If a centrifuge rotor bursts at 13,500 rpm, this part has to keep the pieces in. We build 2,000 machines a year, with one in each. Heights are from the base plate it stands on, angles from the right-hand side, anticlockwise seen from above (front at 270°).

- Rotor: 173 mm diameter, between heights 107 and 154, storing up to 2,110 J.
- A plastic bowl hangs inside, 201.4 mm across at most. Its lip rests on the guard's top edge at height 166 and is 212 mm across.
- Four feet bolt on from outside, M5, at 45°, 135°, 225° and 315°, height 16.
- The lid lock's two M5 posts screw in from outside at 270°, heights 118 and 98.
- An M5 tie to the rear wall: 90°, height 153.
- Air and cables pass at the bottom at 0°, 180° and 270°, each needing about 45 x 20 mm.
- The whole machine must stay under 15 kg.

The energy sets the thickness. With a 202 mm bore and a 5 mm wall, the 47 mm band level with the rotor holds 153,000 mm³ of steel. At 235 MPa it takes up 2,110 J by stretching 5.9%. S235 stretches several times that before it tears, which leaves a reserve for local blows. The part weighs about 4.1 kg; 8 mm would add 2.6 kg. A burst test still has to confirm the sum.

The strip is laser-cut flat, rolled, welded and zinc-plated. The seam lies at 110°, between the tie hole at 90° and the foot hole at 135°, so no hole weakens the weld.

The wall is thick enough to tap: 5 mm gives just over six turns of M5, so feet, lock and tie need no nuts inside, where the bowl hangs. The three ports are 50 mm wide and 24 mm high, open at the bottom edge and far below the rotor.

CAD program (CadQuery, mm):

```python
"""Guard ring. It stands on z = 0 and has a welded seam."""

from math import degrees
import cadquery as cq

SHEET, FOOT_H = 2, 10
BASE_TOP = FOOT_H + SHEET
RING_R, RING_T, RING_TOP, RING_TIE, SEAM_AT, SEAM_GAP = 101, 5, 178, 165, 110, 0.2
RING_FEET = (45, 135, 225, 315)
RING_SCREW = 16
RING_PORTS, RING_PORT = (0, 180, 270), (50, 24)  # for air and leads
STOP_Z = -20
PIVOT_Z = 130
RING_HOLES = [(a, RING_SCREW) for a in RING_FEET] + [(270, PIVOT_Z + z - BASE_TOP) for z in (0, STOP_Z)] + [(90, RING_TIE - BASE_TOP)]

guard = (
    cq.Workplane("XZ")
    .moveTo(RING_R, 0)
    .rect(RING_T, RING_TOP - BASE_TOP, centered=False)
    .revolve(360 - SEAM_GAP, (0, 0), (0, 1))
    .rotate((0, 0, 0), (0, 0, 1), SEAM_AT + SEAM_GAP / 2)
)

arc = degrees(RING_PORT[0] / RING_R)
port = (
    cq.Workplane("XZ")
    .moveTo(RING_R, 0)
    .rect(4 * RING_T, 2 * RING_PORT[1])
    .revolve(arc, (0, 0), (0, 1))
)
for angle in RING_PORTS:
    guard = guard.cut(port.rotate((0, 0, 0), (0, 0, 1), angle - arc / 2))

for angle, z in RING_HOLES:
    hole = (
        cq.Workplane("YZ", origin=(RING_R, 0, z))
        .circle(2.5)
        .extrude(2 * RING_T, both=True)
        .rotate((0, 0, 0), (0, 0, 1), angle)
    )
    guard = guard.cut(hole)

result = guard
```
